A pool robot's debris basket needs a cover by which a wet hand lifts the whole filter, 12 N when full. 40,000 a year.

Zero is the basket's rim, at its pump-side edge, in mm. The rim measures 69.7 along x and 251.8 across, outside its 2 mm walls. One sprung clip stands at each end, from x 34.4 to 54.4, between 127.8 and 130 from the middle; its barb points outward and hooks over anything 15 high. The cover must not go on the wrong way round.

The shut lid lies above, at z 50 over x 55, falling outward at 36.5°. Through a sponge pad of 14 × 56 × 6, squeezed by 2, it presses the filter down with 12 N. On the way out the filter passes the open lid's hinges, which hang over the pump-side edge 38 to 60 from the middle, and must not catch on them.

The hand's pull has to reach the clips. Each clip comes up through a loop 15 mm high and hooks over its top. A 2 mm rib runs from each loop to the grip, because a flat 2 mm plate alone would bow. If a jerk doubles the load, each side takes 12 N at 88 mm: 1,056 N mm on a rib 13 mm high gives about 19 MPa, fair for ASA.

The grip is 18 × 80 mm and hollow. Its top slopes at 36.5° like the lid, so the pad meets it flat. The loops lie off the basket's middle with the clips, and the cover therefore fits one way only. A 6 mm skirt centres it in the rim.

Four ramps, 16 mm high, rise from the pump-side edge under the hinges and steer the filter past them.

It is injection moulded; the core hollows the grip, and the loops are open right through, so no slide is needed.

The model, in CadQuery:

```python
"""Basket cover. The clips come up through its two loops, so that its hollow grip lifts the whole filter; its ramps steer that past the open lid's hinges.

The brief's zero, the rim at its pump-side edge, lies here at x = 52.6, z = 150; y runs across from the middle."""

import math
import cadquery as cq

DRAFT = 1  # degrees, on walls
FINE_DRAFT = 0.6  # degrees, on ribs and in bores
INSIDE_R, ROOT_R = 1.3, 0.8  # inside corners between walls, and at the roots of ribs and bosses
NECK_Y = (40.6, 49, 57.4)
CHEEK_Y = (44.8, 53.2)
DECK_Z = 148
BASKET_FOOT = 41.4
BASKET_WALL = 2
BASKET_FLANGE = 2.6
BASKET_R = 3.2
BASKET_TOP = DECK_Z + BASKET_WALL
BASKET_ROWS = {BASKET_FOOT: (54, 89.5, 124.5), BASKET_TOP: (52.6, 122.3, 125.9)}  # z: inner and outer x, half width
CLIP_X, CLIP_Z, COVER_GRIP, COVER_RIB_X = (87, 107), 165, (99, 117, -40, 40), 103  # the clips stand off the basket's middle, so its cover fits one way only
PAD, PAD_AT, PAD_TILT = (14, 56, 6), (108, 0, 194.8), 36.5  # on the grip; the shut lid squeezes it by 2


def tan(degrees):
    return math.tan(math.radians(degrees))


BASKET_RIM = BASKET_ROWS[BASKET_TOP][2] + BASKET_FLANGE


def prism(plan, start, end, draft, inset=0):
    """A rounded oblong (x0, x1, y0, y1, radius), drawn in by inset, from z = start to end, narrowing by the draft (widening if that is negative)."""
    u0, u1, v0, v1, r = plan

    def section(z, inset):
        return (
            cq.Sketch()
            .rect(u1 - u0 - 2 * inset, v1 - v0 - 2 * inset)
            .vertices()
            .fillet(r - inset)
            .moved(cq.Location(cq.Vector((u0 + u1) / 2, (v0 + v1) / 2, z)))
        )

    far_inset = inset + abs(end - start) * tan(draft)
    return cq.Workplane("XY").placeSketch(section(start, inset), section(end, far_inset)).loft(ruled=True)


def fin(points, at, thick=2):
    """An upright rib with this side view, square to the y axis; it thins upward."""
    low, high = min(p[1] for p in points), max(p[1] for p in points)
    band = cq.Workplane("XY", origin=(0, at, low)).rect(600, thick).extrude(high - low, taper=FINE_DRAFT)
    return cq.Workplane("XZ", origin=(0, at, 0)).polyline(points).close().extrude(thick, both=True).intersect(band)


def grip_form(inset):
    """The cover's grip, whose flat top slopes with the shut lid over it."""
    above = (
        cq.Workplane("XY")
        .box(100, 100, 50 + inset, centered=(True, True, False))
        .translate((0, 0, -inset))
        .rotate((0, 0, 0), (0, 1, 0), PAD_TILT)
        .translate(PAD_AT)
    )
    grip = prism((*COVER_GRIP, 8), BASKET_TOP - (1 if inset else 0), 215, DRAFT, inset).cut(above)
    return grip.faces(">Z").edges().fillet(INSIDE_R)


x0, x1, y = BASKET_ROWS[BASKET_TOP]
plan, top = (x0, x1, -y, y, 6), BASKET_TOP + BASKET_WALL
eye = (CLIP_X[0] - 0.4, CLIP_X[1] + 0.4, y + 0.4, BASKET_RIM + 1.7, 0.3)

cover = (
    cq.Workplane("XY", origin=((x0 + x1) / 2, 0, BASKET_TOP))
    .box(x1 - x0 + 3, 2 * y + 3, BASKET_WALL, centered=(True, True, False))
    .edges("|Z")
    .fillet(BASKET_R + 1.5)
    .union(prism(plan, BASKET_TOP + 1, BASKET_TOP - 6, DRAFT, BASKET_WALL + 0.3))
    .cut(prism(plan, BASKET_TOP, BASKET_TOP - 7, -FINE_DRAFT, BASKET_WALL + 2.3))
)
# Both sides of the skirt, where it meets the plate
skirt_roots = cq.selectors.BoxSelector(
    (x0 + 1, -y + 1, BASKET_TOP - 0.05), (x1 - 1, y - 1, BASKET_TOP + 0.05), boundingbox=True
)
cover = cover.edges(skirt_roots).fillet(ROOT_R + 0.1)

ramp = [(x0 - 1.5, top - 1), (x0 - 1.5, top), (x0 + 14.5, top + 16), (x0 + 16, top + 16), (x0 + 16.5, top - 1)]
loop = prism(eye, BASKET_TOP, CLIP_Z, FINE_DRAFT, -2.2)
cover = cover.union(grip_form(0)).union(loop).union(loop.mirror("XZ"))
for at in (CHEEK_Y[0], NECK_Y[-1]):
    cover = cover.union(fin(ramp, at)).union(fin(ramp, -at))

# A rib leads the filter's weight from each loop to the grip
rib_height = CLIP_Z - top + 1
rib_inset = rib_height * tan(FINE_DRAFT)
rib = (
    cq.Workplane("XY", origin=(COVER_RIB_X, 0, top - 1))
    .rect(BASKET_WALL, 2 * y)
    .workplane(offset=rib_height)
    .rect(BASKET_WALL - 2 * rib_inset, 2 * (y - rib_inset))
    .loft(ruled=True)
)
cover = cover.union(rib)


def at_grip_or_rib(edge):
    """Whether an edge lies at the foot of the grip or a rib, or where a rib joins the grip."""
    p = edge.Center()
    foot = abs(p.z - top) < 0.05 and COVER_GRIP[0] - 1 < p.x < COVER_GRIP[1] + 1 and abs(p.y) < y - 10
    joint = top + 0.05 < p.z < CLIP_Z + 0.05 and abs(p.x - COVER_RIB_X) < 2 and abs(p.y) < COVER_GRIP[3] + 1
    return foot or joint


cover = cover.edges().filter(at_grip_or_rib).fillet(INSIDE_R)

slot = prism(eye, BASKET_TOP - 0.1, CLIP_Z + 1, -FINE_DRAFT)
vent = cq.Workplane("XY", origin=(COVER_GRIP[0] + 6, PAD[1] / 2 + 4, 190)).circle(2.5 / 2).extrude(25)
cover = cover.cut(grip_form(BASKET_WALL)).cut(vent).cut(slot).cut(slot.mirror("XZ"))

result = cover
```
